Under the nose of a robot vacuum cleaner, a swivelling fork trails a free roller over hard floors, grit and hair at 0.2 m/s. From the centre of the roller, the floor is 9 mm below, the fork's roof 9.8 mm above and its cheeks 6.4 mm to either side; a fixed steel pin of 2 mm crosses between them. The fork swivels about a vertical axis only 5 mm ahead of the pin, so the roller must not resist turning on the spot. It usually carries 2 N, but 65 N when someone treads on the robot. One is fitted per robot, 100,000 a year.

With a trail of only 5 mm, a flat tread would scrub across its width and hold the fork back. The tread is therefore crowned: 18 mm across in the middle and 15.6 mm at its edges, so it touches the floor near the centre.

PA6 runs dry on a steel pin and stands grit. The bore is 2.2 mm, loose enough to keep turning with some dust in it. The hub runs the full 12 mm between the cheeks, with 0.4 mm of play on each side, so the roller can tilt by only about 1° on its pin. When trodden on, it bears with 65/(2 × 12) = 2.7 MPa.

It is injection moulded in one piece, and the mould parts at the roller's middle plane. A solid roller would sink in its tread, so each side is cored down to a 2 mm web, with a rim 2.7 mm thick under the crown. The melt enters on the web, between hub and rim, which keeps the gate's mark off the tread and 5 mm below the end of the hub. On that end, a stub of up to 0.5 mm would bridge the 0.4 mm of play and scrape the cheek.

CAD program (CadQuery, mm):

```python
"""Caster roller. Its origin is its centre; its axle runs along z, which lies level across the robot."""

import cadquery as cq

PIN_BORE = 2.2
ROLLER_D = 18
ROLLER_W = 12

r, half = ROLLER_D / 2, ROLLER_W / 2
roller = (
    cq.Workplane("XZ")
    .moveTo(r - 1.2, -half + 0.3)
    .threePointArc((r, 0), (r - 1.2, half - 0.3))
    .lineTo(r - 2.5, half - 0.3)
    .lineTo(r - 2.7, 1)
    .lineTo(2.8, 1)
    .lineTo(2.6, half)
    .lineTo(PIN_BORE / 2, half)
    .lineTo(PIN_BORE / 2, -half)
    .lineTo(2.6, -half)
    .lineTo(2.8, -1)
    .lineTo(r - 2.7, -1)
    .lineTo(r - 2.5, -half + 0.3)
    .close()
    .revolve(360, (0, 0, 0), (0, 1, 0))
)

result = roller
```
